Each of a rover's four wheel arms ends in a root plate with four M12 threads, 100 mm apart across and 80 mm apart in height. This part is the frame's half of that joint, and the bolts come through it from the frame's side. At the front it sits on a 60 mm square post. At the rear it lies behind a 5 mm frame plate, on the end of a 60 mm square beam. Post and beam are centred on the bolt pattern, and a 14 mm harness passes through that centre. The worst wheel load puts 14 kN on a bolt, at the rear. It is used outdoors, and 160 are made a year.

The bolts lie 20 mm outside the flanks of the 60 mm tube, so the plate has to carry their pull back to it in bending. With 14 kN x 20 mm on half the plate's height, 55 mm, a 10 mm plate sees 305 MPa if the 5 mm frame plate gives no help. That stays under the 355 MPa of S355. Mild steel would yield, and so would 8 mm of the better grade.

The outline is 130 x 110 mm, which leaves 15 mm from each hole's centre to the edge. The holes are 13.5 mm, to give M12 bolts play when an arm is offered up. A 36 mm hole in the middle passes the harness and clears its grommet. Everything is a flat contour, so laser cutting finishes the piece, and the same plate serves front and rear.

CAD program (FreeCAD, mm):

```python
"""Hard point."""

import FreeCAD as App
import Part
from FreeCAD import Vector

HARD_POINT = (130, 110)
HARD_POINT_T = 10
ROOT_BOLTS = (100, 80)
CLEAR = {3: 3.4, 4: 4.5, 5: 5.5, 6: 6.6, 8: 9, 10: 11, 12: 13.5}


def grid_of(w, h, about=(0, 0)):
    return [(about[0] + i * w / 2, about[1] + j * h / 2) for i, j in ((-1, -1), (1, -1), (1, 1), (-1, 1))]


ROOT_HOLES = grid_of(*ROOT_BOLTS)
thickness = HARD_POINT_T
hole = CLEAR[12]

width, height = HARD_POINT
plate = Part.makeBox(width, height, thickness, Vector(-width / 2, -height / 2, 0))
corners = [e for e in plate.Edges if e.BoundBox.ZLength > thickness / 2]
plate = plate.makeFillet(12, corners)

holes = [Part.makeCylinder(18, thickness)]
for x, y in ROOT_HOLES:
    holes.append(Part.makeCylinder(hole / 2, thickness, Vector(x, y, 0)))
plate = plate.cut(holes)

result = plate
Part.show(result)
```
